Behind the ratchet of a hand brace, the spindle must be kept from sliding forward out of its housing. A ring screwed to its rear end does this.

Datum: the housing's rear face. Depths run inward.
- The housing has a round seat, 16 mm in diameter and 4.5 mm deep. Its floor surrounds a 12 mm bore.
- The spindle's end is 11.95 mm in diameter, lies at 4.3 mm depth and has an M6 thread. The ring is clamped against it and turns with it.
- Screw head: flat underneath, 12 mm in diameter, 2.8 mm thick. Nothing may stand out of the rear face.
- End play of the spindle: 0.2 mm.
- Load: 300 N when a stuck bit is pulled back. In normal boring, none.
- A little oil, some dust.
- 4,000 a year.

The ring is 4.3 mm thick, from the rear face to the spindle's end. Clamped there, it stays 0.2 mm off the seat's floor, which is the play asked for.

At 15.2 mm across it overlaps the floor by 1.6 mm all round and clears the seat's wall by 0.4 mm, so it turns without rubbing at the side. 300 N on that overlap of 68 mm² is 4.4 MPa, so no hardening is needed.

A recess 12.5 mm wide and 2.8 mm deep sinks the screw head flush and leaves a 1.5 mm floor under it. The hole is 6.6 mm, an easy fit for M6. The rear outer edge has a 0.4 mm chamfer.

Turned and parted off from 11SMnPb30 free-cutting bar, then nickel plated.

The part in OpenSCAD (millimetres):

```openscad
// Screw ring.

$fn = 96;

END_PLAY = 0.2;
EDGE = 0.4;
SEAT_L = 4.5;
SCREW_RING_D = 15.2;
SCREW_RECESS_D = 12.5;
SCREW_HEAD_L = 2.8;
SCREW_RING_HOLE = 6.6;
SPINDLE_Z = SEAT_L - END_PLAY;

eps = 0.01;

module ring() {
    difference() {
        rotate_extrude()
            polygon([
                [0, 0],
                [SCREW_RING_D / 2 - EDGE, 0],
                [SCREW_RING_D / 2, EDGE],
                [SCREW_RING_D / 2, SPINDLE_Z],
                [0, SPINDLE_Z]
            ]);

        translate([0, 0, -eps])
            cylinder(h = SPINDLE_Z + 2 * eps, d = SCREW_RING_HOLE);

        translate([0, 0, -eps])
            cylinder(h = SCREW_HEAD_L + eps, d = SCREW_RECESS_D);
    }
}

ring();
```
